- The face that tools bolt to, on the last joint of a painting robot.
- Datum: the reducer's output face, a disc 51 mm across that stands 3.5 mm out of its housing, with eight M3 threads on a 46 mm circle and a 3 mm hole, 5 mm deep, on that circle. A dowel pressed into this part slips into that hole.
- Tool face, 18.5 mm ahead, to ISO 9409-1-31.5-4-M5: 40 h8 spigot, 20 H7 recess 6 mm deep, four M5 threads 8 mm deep on a 31.5 mm circle, one 5 H7 pin hole.
- A lip seal runs on the 40 mm spigot, 7 to 11 mm ahead.
- Two sprung graphite contacts, 2.5 mm across, press inward 0.5 mm ahead of the datum, and must earth the tool.
- A fixed cap surrounds it, with a 57 mm bore up to 7 mm ahead.
- Peak torque 23 N m. Tools are changed often. A 5 mm gauge key sets the zero.
- 400 a year.

A seal and two graphite contacts rub on this part, and its small threads are used at every tool change. That asks for steel: 42CrMo4, turned from pre-hardened bar, so that nothing distorts after machining.

The standard fixes the front. Behind it I leave a rim of 55 mm, which clears the cap by 1 mm all round. A lip 2 mm deep reaches back over the 51 mm output and centres the flange. It also makes the rim 5 mm wide, enough for the contacts.

Eight M3 screws pass through the rim's 3 mm web. Their heads come within 0.25 mm of the 40 mm spigot, so the screw circle could not be smaller. At 3.5 kN each, friction holds 8 × 3,500 × 0.12 × 0.023 = 77 N m, over three times the peak.

Zinc protects the rest, but the fits and the contacts' track are masked and stay bare. A keyway at the spigot's edge takes the gauge key.

The model, in FreeCAD:

```python
"""Tool flange."""

import math
import FreeCAD as App
import Part
from FreeCAD import Vector

WRIST = 80
PITCH = {3: 0.5, 4: 0.7, 5: 0.8, 6: 1, 8: 1.25}
CLEAR = {3: 3.4, 4: 4.5, 5: 5.5, 6: 6.6, 8: 9}
X = Vector(1, 0, 0)
Z = Vector(0, 0, 1)
FLAT_6_FLANGE, FLAT_6_FRONT = 5, 18.5
FLAT_6_OUT_D, FLAT_6_OUT_PCD, FLAT_6_OUT_N, FLAT_6_OUT_M = 51, 46, 8, 3
DOWEL_GRIP = 0.02
HOME_KEY, HOME_KEY_DEEP = 5, 1.5  # at each axis's zero a gauge key enters a pair of keyways, or a gauge pin a pair of holes
SEAT_6 = 38
OUTPUT_6 = SEAT_6 + FLAT_6_FLANGE + FLAT_6_FRONT
FLANGE_D, FLANGE_PCD, FLANGE_RECESS, FLANGE_PIN = 40, 31.5, 20, 5  # ISO 9409-1-31.5-4-M5


def polar(r, angle):
    return r * math.cos(math.radians(angle)), r * math.sin(math.radians(angle))


def bolt_circle(pcd, n, start=0):
    return [polar(pcd / 2, start + 360 * k / n) for k in range(n)]


def turned(profile):
    """A solid of revolution about z from (radius, height) corners."""
    points = [Vector(r, 0, z) for r, z in profile]
    face = Part.Face(Part.makePolygon(points + points[:1]))
    return face.revolve(Vector(0, 0, 0), Z, 360)


def keyway(mouth, length, width=HOME_KEY, depth=HOME_KEY_DEEP):
    """A slot with round ends, along z, with its mouth toward +x."""
    r, h = width / 2, length / 2 - width / 2
    a, b = mouth + Vector(0, -r, -h), mouth + Vector(0, r, -h)
    c, d = mouth + Vector(0, r, h), mouth + Vector(0, -r, h)
    outline = Part.Wire([
        Part.Arc(a, mouth + Vector(0, 0, -length / 2), b).toShape(),
        Part.LineSegment(b, c).toShape(),
        Part.Arc(c, mouth + Vector(0, 0, length / 2), d).toShape(),
        Part.LineSegment(d, a).toShape(),
    ])
    return Part.Face(outline).extrude(X * -depth)


def holes(points, z, d, depth):
    """Like holes down from their mouths at height z."""
    return [Part.makeCylinder(d / 2, depth, Vector(x, y, z - depth)) for x, y in points]


def tapped(points, z, m, thread):
    """Blind threads, drilled three pitches deeper."""
    r, core, depth = m / 2, (m - PITCH[m]) / 2, thread + 3 * PITCH[m]
    cutter = turned([(0, 0), (r, 0), (r, -thread), (core, -thread), (core, -depth), (0, -depth - 0.36 * core)])
    return [cutter.translated(Vector(x, y, z)) for x, y in points]


def broken(profile, corners, size=0.5):
    """The profile with a chamfer at each of the corners, given by their places in the list."""
    out = []
    for k, corner in enumerate(profile):
        if k not in corners:
            out.append(corner)
            continue
        for other in (profile[k - 1], profile[(k + 1) % len(profile)]):
            share = size / math.dist(corner, other)
            out.append((corner[0] + (other[0] - corner[0]) * share, corner[1] + (other[1] - corner[1]) * share))
    return out


FLANGE_L, FLANGE_RIM, FLANGE_SCREWS, FLANGE_PIN_AT = WRIST - OUTPUT_6, 55, bolt_circle(FLANGE_PCD, 4, 45), [(0, -FLANGE_PCD / 2)]
TOOL_FLANGE = broken([
    (0, 0),
    (FLAT_6_OUT_D / 2, 0),
    (FLAT_6_OUT_D / 2, -2),
    (FLANGE_RIM / 2, -2),
    (FLANGE_RIM / 2, 3),
    (FLANGE_D / 2, 3),
    (FLANGE_D / 2, FLANGE_L),
    (FLANGE_RECESS / 2, FLANGE_L),
    (FLANGE_RECESS / 2, FLANGE_L - 6),
    (0, FLANGE_L - 6),
], (2, 4, 6, 7), 0.4)

output_screws = bolt_circle(FLAT_6_OUT_PCD, FLAT_6_OUT_N, 180 / FLAT_6_OUT_N)
output_pin = [(FLAT_6_OUT_PCD / 2, 0)]

cuts = holes(output_screws, 3, CLEAR[3], 3)  # screws
cuts += tapped(FLANGE_SCREWS, FLANGE_L, 5, 8)  # tool screws
cuts += holes(FLANGE_PIN_AT, FLANGE_L, FLANGE_PIN, 7)  # pin
cuts += holes(output_pin, 3, FLAT_6_OUT_M - DOWEL_GRIP, 3.5)  # output pin
cuts.append(keyway(Vector(FLANGE_D / 2, 0, FLANGE_L), 12))  # home keyway

result = turned(TOOL_FLANGE).cut(cuts)
Part.show(result)
```
